- Foot of a benchtop laboratory stand; 3,000 a year.
- Datum: bench surface, under the middle of the column's front face. x right, y back, z up, in mm.
- Column: stands at z = 38; 100 wide in front, 82 behind, 105 deep. Four M5 screws from below at (±41, 9) and (±33, 96).
- Two 16 mm guide rods at (±27, 24), their feet at z = 26, each held by an M6 screw from below. They must stay parallel.
- Spring strut with an M6 end at (23, 61), z = 38; pushes down with 90 N.
- Rack tongue 3 thick, y 60 to 70, reaching 3 below the column.
- Four rubber feet, 24 across and 6 high, with M5 studs 6 long.
- A 30 N flask hangs at (204, -123).
- A separate water bath stands at front right; its tub is 147 in radius about (263, -144) and reaches back to y = -5.
- Wet bench, ethanol wiping.

The base must spread its feet around the bath and hold two rods parallel. I die-cast it in A380: at this volume one die gives legs, plinth, ribs and bosses together.

The side legs reach x = ±220 and start at y = 6, so the right one passes behind the tub. The front leg is 70 wide and runs to y = -185. The flask still hangs 111 mm outside the line through the front and right feet, so 3.3 Nm tries to tip the stand; that needs a tip test.

The rear foot, at (0, 92), has rubber that reaches y = 104, but the back wall's inner face is at 103.2 and hangs 1 mm below the foot's seat, so with a straight lower edge they would overlap by up to 0.8 mm. Behind that foot the wall's lower edge therefore rises from z = 5 to 6.5 over a width of 16 mm, 0.5 mm clear of the rubber's top.

Walls are about 3 mm and the plinth's top is 4. Ribs 2.2 thick at their lower edge run through under the column, so the legs do not end at the plinth's wall. Draft is 1 to 3 degrees on most faces.

The rod seats are cast undersize, then bored to 16.02 and 12 deep in one set-up, which keeps them parallel. Under each seat 4 mm of metal carries the M6 screw. Powder coating protects the outside, with the seats masked.

The model, in build123d:

```python
"""Base."""

from functools import cache
from math import radians, tan
from build123d import *

UP = (0, 0, 1)
DOWN = (0, 0, -1)
SIDES = (-1, 1)
CUT = Mode.SUBTRACT
PITCH = {3: 0.5, 4: 0.7, 5: 0.8, 6: 1, 8: 1.25, 10: 1.5}
PLATE = 3
FOOT_H, BASE_PARTING, LEG_TOP, PLINTH_TOP, BASE_WALL = 6, 9, 20, 38, 3
FRONT_LEG, FRONT_LEG_W, SIDE_LEG, SIDE_LEG_Y = 185, 70, 220, (6, 70)
FEET = [(0, -165), (-198, 26), (198, 26), (0, 92)]
BASE_RIBS = [((0, 42), (440, 2.2)), *[((s * 10, -40), (2.2, 290)) for s in SIDES]]  # carry the legs through under the column
COLUMN_W = 100
COLUMN_BACK_W = 82
COLUMN_D = 105
PORTS = [(s * x, y) for s in SIDES for x, y in ((41, 9), (33, 96))]
ROD_D = 16
RODS = [(-27, 24), (27, 24)]
ROD_SEAT = 12
STRUT = (23, 61)
TENON_Y = (60, 70)
ROD_FOOT = PLINTH_TOP - ROD_SEAT


def spin(corners, mode=Mode.ADD, at=Location()):
    """Revolves (r, z) corners about Z."""
    with BuildSketch(Plane(at * Plane.XZ.location)) as section:
        Polygon(*corners, align=None)
    revolve(section.sketch, Axis.Z.located(at), mode=mode)


def post(at, along, d, length, draft=0, mode=Mode.ADD):
    """A round feature that narrows by its draft."""
    plane, end = Plane(origin=at, z_dir=along), d / 2 - length * tan(radians(draft))
    add(Solid.make_cone(d / 2, end, length, plane) if draft else Solid.make_cylinder(d / 2, length, plane), mode=mode)


def pad(at, size, height, draft=0, r=0, mode=Mode.ADD):
    """A rectangular feature that stands on the location at, or hangs under it if its height is negative."""
    with BuildSketch(Plane(at)) as outline:
        RectangleRounded(*size, r) if r else Rectangle(*size)
    extrude(outline.sketch, height, taper=draft, mode=mode)


def drilled(at, along, d, depth):
    return {"at": at, "along": along, "d": d, "depth": depth}


def tapped(at, along, m, depth):
    return drilled(at, along, round(m - PITCH[m] + 0.01, 1), depth + 3 * PITCH[m]) | {"tap": m, "tap_depth": depth}


def drill(holes):
    for h in holes:
        r, wide = h["d"] / 2, h.get("tap", h.get("ream", h["d"])) / 2
        deep = h.get("tap_depth", h["depth"])
        corners = [(0, 0), (wide, 0), (wide, deep), (r, deep), (r, h["depth"]), (0, h["depth"] + 0.6 * r)]
        spin(dict.fromkeys(corners), CUT, toward(h["at"], h["along"]))


def toward(at, direction):
    return Plane(origin=at, z_dir=direction).location


def column_outline(inset=0):
    front, back = COLUMN_W / 2, COLUMN_BACK_W / 2
    with BuildSketch() as outline:
        with BuildLine():
            Line((-front, 0), (front, 0))
            Line((-back, COLUMN_D), (back, COLUMN_D))
            for s in SIDES:
                ThreePointArc((s * front, 0), (s * (front - 1.5), COLUMN_D / 2), (s * back, COLUMN_D))
        make_face()
        if inset:
            offset(amount=-inset, kind=Kind.INTERSECTION)
        fillet(outline.vertices(), 6 - inset)
    return outline.sketch


def leg_outline(inset=0):
    half, (near, far) = FRONT_LEG_W / 2 - inset, (SIDE_LEG_Y[0] + inset, SIDE_LEG_Y[1] - inset)
    right = [(half, inset - FRONT_LEG), (half, near), (SIDE_LEG - inset, near), (SIDE_LEG - inset, far)]
    with BuildSketch() as outline:
        Polygon(*right, *[(-x, y) for x, y in right[::-1]], align=None)
        fillet(outline.vertices(), 6 - inset)
    return outline.sketch


def plinth_blend(r=3):
    with BuildPart() as outside:
        pad(Pos(0, 0, LEG_TOP), (300, 300), 2 * r)
        extrude(Pos(0, 0, LEG_TOP) * column_outline(-0.6), 2 * r, mode=CUT)
        fillet(outside.faces().sort_by(Axis.Z)[0].inner_wires()[0].edges(), r)
    with BuildPart() as blend:
        extrude(Pos(0, 0, LEG_TOP - 1) * column_outline(-r - 0.3), r + 1)
        add(outside.part, mode=CUT)
        extrude(Pos(0, 0, LEG_TOP - 1) * leg_outline(2), r + 1, taper=3, mode=Mode.INTERSECT)
    return blend.part


@cache
def base_body():
    with BuildPart() as body:
        legs = Pos(0, 0, BASE_PARTING) * leg_outline()
        extrude(legs, LEG_TOP - BASE_PARTING, taper=2)
        fillet(body.edges().group_by(Axis.Z)[-1], 1.5)
        extrude(legs, FOOT_H - 1 - BASE_PARTING, taper=20)
        plinth = Pos(0, 0, BASE_PARTING) * column_outline(-1)
        extrude(plinth, PLINTH_TOP - BASE_PARTING, taper=1.5)
        extrude(plinth, FOOT_H - 1 - BASE_PARTING, taper=20)
        add(plinth_blend())
    return body.part


@cache
def base_room():
    with BuildPart() as room:
        for outline, height, draft in ((leg_outline(BASE_WALL - 0.5), LEG_TOP - BASE_WALL, 3), (column_outline(BASE_WALL - 1.4), PLINTH_TOP - 4, 2)):
            extrude(outline, height, taper=draft)
            fillet(room.edges().group_by(Axis.Z)[-1], 1)
        for at, size in BASE_RIBS:
            pad(Pos(*at, FOOT_H), size, PLINTH_TOP, -1.5, mode=CUT)
    return room.part


@cache
def base_casting():
    under = LEG_TOP - BASE_WALL
    with BuildPart() as base:  # ribs and bosses
        add(base_body())
        add(base_room(), mode=CUT)
        pad(Pos(0, -92, under + 1), (3.4, 181), BASE_PARTING - under - 1, 3)
        pad(Pos(0, 1.6, PLINTH_TOP - 3), (FRONT_LEG_W - 3, 3.4), BASE_PARTING - PLINTH_TOP + 3, 2)
        for s in SIDES:
            pad(Pos(s * 134, FEET[1][1], under + 1), (170, 3.4), BASE_PARTING - under - 1, 3)
        for x, y in FEET:
            top = PLINTH_TOP - 3 if y > SIDE_LEG_Y[1] else under + 1
            post((x, y, FOOT_H), UP, 10.5, top - FOOT_H, -2)
            post((x, y, FOOT_H), UP, 3.6, 9, 3, CUT)
        for p in RODS:
            post((*p, PLINTH_TOP - 3), DOWN, ROD_D + 8, ROD_SEAT + 1, 2)
            post((*p, PLINTH_TOP), DOWN, ROD_D - 0.8, ROD_SEAT - 0.5, 2, CUT)
        post((*STRUT, PLINTH_TOP - 3), DOWN, 13, 7, 3)
        post((*STRUT, PLINTH_TOP - 10), UP, 4.4, 10, 3, CUT)
        post((*FEET[3], PLINTH_TOP), DOWN, 6.8, 19, 3, CUT)
        pad(Pos(0, COLUMN_D, FOOT_H + 0.5), (16, 8), -3, -3, mode=CUT)  # lifts the back wall's edge clear of the rear foot
        pad(Pos(0, TENON_Y[0] + 12.2, PLINTH_TOP - 4), (PLATE + 0.9, 25), 4, 3, mode=CUT)
    return base.part


BASE_HOLES = [*[drilled((*p, PLINTH_TOP), DOWN, 5.5, 5) for p in PORTS], *[drilled((*p, ROD_FOOT - 4), UP, 6.6, 5) for p in RODS],
              tapped((*STRUT, PLINTH_TOP), DOWN, 6, 12), *[tapped((*p, FOOT_H), UP, 5, 7) for p in FEET]]

with BuildPart() as base:
    add(base_casting())
    drill(BASE_HOLES)
    for p in RODS:
        post((*p, ROD_FOOT), UP, ROD_D + 0.02, ROD_SEAT, mode=CUT)  # bored in one set-up

result = base.part
```
